Could you design the cover that closes a side brush gearbox and carries its motor? Datum: output axis, z = 0 at the gearbox's underside, motor towards −x.

The acetal case ends at z 14.7. Its outline is 35 mm wide with round ends centred on x 0 and −54, and its wall is 1.6 mm thick. Inside, two 2 mm gear pins at x −18 and −36 end at z 13.2 and 15.7. Their wheels' top faces are at z 10.9 and 14.3. The output gear needs steadying from behind: its 5.1 mm bore opens at z 7.5, and the tooth force is up to 11 N at about z 5.

The motor weighs 45 g and sits on the outside at x −54. It has a 6 mm boss and two M2 holes at y ±8.5. Dust and hair must stay out for good, as the box is never opened. 120,000 a year.

The box stays shut for life, so I mould the lid in acetal like the case and weld the two. It is a 2 mm plate with a short spigot at each end, which centres it inside the case wall. With the plate flat on the case's rim, an ultrasonic weld would have no edge to start from, and a hot-plate weld would sink the lid onto the pins, only 0.1 mm below their sockets' ends. Neither could be relied on to keep dust out. So the plate's underside has a pointed bead for ultrasonic welding, all the way round over the middle of the rim. Molten acetal sets fast, so the bead is steep: 0.6 mm wide and 0.5 mm high. It melts away, and the plate comes to rest on the rim beside it, clear of the pins. The motor is already on the lid by then, so the welding horn is hollow and presses on the plate's edge, over the bead.

A 4.9 mm post reaches down to z 3 inside the output gear's bore. If it took the whole 11 N at z 5, the moment at its root would be 11 × 9.7 = 107 N·mm, or about 10 MPa. Acetal bears that easily. The post is cored from outside to avoid a thick section.

Blind 2.1 mm sockets hold the upper ends of the pins and shut them in. Their rims stop 0.2 mm above the wheels, so the gears can't climb. The motor's boss is centred in a 6.1 mm hole, and its two screws go in from the inner face before the lid is fitted.

The part in CadQuery (millimetres):

```python
"""Side gear lid."""

import math
import cadquery as cq

WALL = 2
THIN = 1.6
DRAFT = 0.6
LEAD = 0.3
MODULE = 0.6
PINION_Z = 12
WHEEL_Z = 48
CENTRES = MODULE * (PINION_Z + WHEEL_Z) / 2
LEVEL_A, LEVEL_B, LEVEL_C, FACE = 2.5, 7.9, 11.3, 3  # undersides of output, second and first wheel
PIN_L, PIN_FEET = 14, (-0.8, 1.7)  # where the gear pins bottom in the case
CASE_R = 17.5
CASE_H = 14.7
FLAT_HOLES = 8.5
BEAD_W, BEAD_H = 0.6, 0.5  # weld bead

motor = -3 * CENTRES
rim = (0.15 + THIN) / 2  # middle of the case's rim, from its outline


def case_plan(*insets, z):
    """Outlines of the case, one inside the other, at height z."""
    plan = cq.Workplane("XY", origin=(motor / 2, 0, z))
    for inset in insets:
        d = 2 * (CASE_R - inset)
        plan = plan.slot2D(3 * CENTRES + d, d)
    return plan


def post(d, z0, z1, x=0):
    """A round post at true size at z0, narrowing down to z1."""
    down = cq.Plane(origin=(x, 0, z0), xDir=(1, 0, 0), normal=(0, 0, -1))
    return cq.Workplane(down).circle(d / 2).extrude(z0 - z1, taper=DRAFT)


def bore(d, z0, z1, x):
    """The space of a hole with a lead-in at the mouth z0."""
    return (
        cq.Workplane("XZ", origin=(x, 0, z0))
        .polyline([(0, 0), (d / 2 + LEAD, 0), (d / 2, LEAD), (d / 2, z1 - z0), (0, z1 - z0)])
        .close()
        .revolve(360, (0, 0), (0, 1))
    )


def bead_profile(x):
    """Section of the weld bead, in the plane across the case at x."""
    middle = CASE_R - rim
    root = BEAD_W / 2
    tip = root - BEAD_H * math.tan(math.radians(30))
    return (
        cq.Workplane("YZ", origin=(x, 0, CASE_H))
        .polyline([(middle - root, 0), (middle + root, 0), (middle + tip, -BEAD_H), (middle - tip, -BEAD_H)])
        .close()
    )


lid = case_plan(0.15, z=CASE_H).extrude(WALL)

# spigot
ends = (
    cq.Workplane("XY")
    .box(14.5, 12, CASE_H + WALL, centered=(False, True, False))
    .translate((-80, 0, 0))
    .union(cq.Workplane("XY").box(20, 40, CASE_H + WALL, centered=(False, True, False)))
)
spigot = case_plan(THIN + 0.1, THIN + 1.3, z=CASE_H - 1.5).extrude(1.5).intersect(ends)
lid = lid.union(spigot)

lid = lid.union(post(4.9, CASE_H, LEVEL_A + 0.5))
lid = lid.cut(post(2.2, CASE_H + WALL, LEVEL_A + 2))

for x, level, foot in zip((-CENTRES, -2 * CENTRES), (LEVEL_B, LEVEL_C), PIN_FEET):
    tip = level + FACE + 0.2
    lid = lid.union(post(4.6, CASE_H, tip, x))
    lid = lid.cut(bore(2.1, tip, foot + PIN_L + 0.1, x))  # blind: the pin is shut in

# pointed bead for the ultrasonic weld
side = bead_profile(0).extrude(motor)
bead = (
    side.union(side.mirror("XZ"))
    .union(bead_profile(0).revolve(180, (0, 0), (0, -1)))
    .union(bead_profile(motor).revolve(180, (0, 0), (0, 1)))
)
lid = lid.union(bead)

# 500 motor's face
motor_face = (
    cq.Workplane("XY", origin=(motor, 0, CASE_H))
    .circle(6.1 / 2)
    .pushPoints([(0, FLAT_HOLES), (0, -FLAT_HOLES)])
    .circle(2.2 / 2)
    .extrude(WALL)
)
lid = lid.cut(motor_face)

result = lid
```
